Behind each front caster of an indoor robot, the 3 mm base plate needs a stiffener that runs across it, from the battery bay's wall to a lengthwise rib. From the middle of the drive axle, the wall's face lies 102 mm across and the rib's face 200 mm across; the rib is 9 mm high, and the plate has two slots of 16.2 x 3.2 mm, centred 168.5 mm ahead of the axle at 121 and 181 mm across. Under a centred payload the caster can pass up to 450 N into this part, the plate's underside has to stay flat, and 600 are wanted each year.

The part is a short beam, 98 mm long, held at both ends. I make it a flat strip of 3 mm S235 on edge, cut by laser, with no bends. It is 9 mm high, level with the rib it meets, so the end weld uses the whole height.

If the full 450 N acts at mid-length, the moment is 450 x 98 / 4 = 11 N m. With a 20 mm strip of plate working as its lower flange, the section modulus is about 104 mm³, and the stress 106 MPa against a yield of 235.

Two tabs, 16 mm long and 60 mm apart, drop into the plate's slots with 0.2 mm of play. They place the rib for welding without a jig. They reach down 2.5 mm into 3 mm of plate, so nothing stands out below.

The part in build123d (millimetres):

```python
"""Cross rib.

x runs along the rib from its middle, which lies 151 mm across from the middle of the drive axle; y runs up from the plate's top, z through the thickness.
"""

from build123d import *

SIDES = (-1, 1)  # left, right
TAB = 16
TAB_H = 2.5
TUBE = 30
RAIL_Y = 185
RIB_H = 9
RIB_T = 3
WING_RIB_Y = RAIL_Y + TUBE / 2  # inner face of the lengthwise rib
CROSS_RIB_TAB = 30
BAY_Y = 102
length = WING_RIB_Y - BAY_Y
height = RIB_H
t = RIB_T
tabs = [s * CROSS_RIB_TAB for s in SIDES]

with BuildPart() as strip:
    with BuildSketch():
        Rectangle(length, height, align=(Align.CENTER, Align.MIN))
        with Locations(*[(x, 0) for x in tabs]):
            Rectangle(TAB, 2 * TAB_H)
    extrude(amount=t)

result = strip.part
```
